- Sliding half of the beam between a lathe stand's two uprights. The user sets the length anywhere in its range.
- Datum: the face of the flange that holds it on its own upright, X along the beam.
- Outer beam: 422 mm long, with a bare 41 mm square bore and 1.5 mm inside corners, fixed to the far upright's flange.
- The far flange's face moves from X = 431 to 736 mm. At least 100 mm of overlap must remain.
- Three M10 bolt tips press on it just inside the outer beam's mouth, from the front, below and back, 5 kN each.
- Bending: 102 N·m.
- 5,000 a year, for damp garages.

Stepless setting means friction locking, so this piece needs no holes: it is a sawn length of S235 tube with one line milled across its top, powder coated.

A 40 mm square section leaves 1 mm of play in the bore, and its 4 mm corners clear the bore's. Being square, it can turn by only a degree or two.

The length is 431 mm, the most that fits when the uprights are closest. Its end then meets the far flange and serves as the inward stop. At full stretch the overlap is 422 + 431 − 736 = 117 mm.

No stop holds the beam there, though: 17 mm further the overlap falls below the 100 mm that must remain, and the beam can be pulled right out. So a limit line is milled across the tube's top, where no bolt tip presses, at X = 736 − 422 = 314 mm. It is 2 mm wide and 0.5 mm deep, to show through the coat; stamping it that deep would dent the hollow tube. The user stops when the line appears at the outer beam's mouth.

With a 2.5 mm wall the section has about 4,200 mm³, so 102 N·m gives 24 MPa. At the line, where the top wall is 2 mm, it has about 3,750 mm³, which gives 27 MPa. The bolt tips, not the bending, are what the wall must stand up to, and the two side bolts press opposite each other.

The model, in CadQuery:

```python
"""Inner beam."""

import cadquery as cq

LENGTH_MIN, LENGTH_MAX = 597, 902
TUBE, INNER_TUBE, TUBE_R = 50, 40, 4
INNER_WALL = 2.5
OUTER_L = 422
LINE_W, LINE_DEPTH = 2, 0.5  # milled, and still plain under the coat
PLATE_T = 8
SLOT_OUT = 50
HALF = TUBE / 2
INNER_L = LENGTH_MIN - 2 * (SLOT_OUT + HALF + PLATE_T)  # its end meets the far flange at the least length
LINE_AT = LENGTH_MAX - 2 * (SLOT_OUT + HALF + PLATE_T) - OUTER_L  # at the outer beam's mouth at the greatest length


def tube(size, wall, length, radius=TUBE_R):
    bore = size - 2 * wall
    outer = cq.Workplane("YZ").rect(size, size).extrude(length).edges("|X").fillet(radius)
    inner = cq.Workplane("YZ").rect(bore, bore).extrude(length).edges("|X").fillet(radius - wall)
    return outer.cut(inner)


# The limit line, across the top
line = cq.Workplane("XY").box(LINE_W, INNER_TUBE, 2 * LINE_DEPTH).translate((LINE_AT, 0, INNER_TUBE / 2))

result = tube(INNER_TUBE, INNER_WALL, INNER_L).cut(line)
```
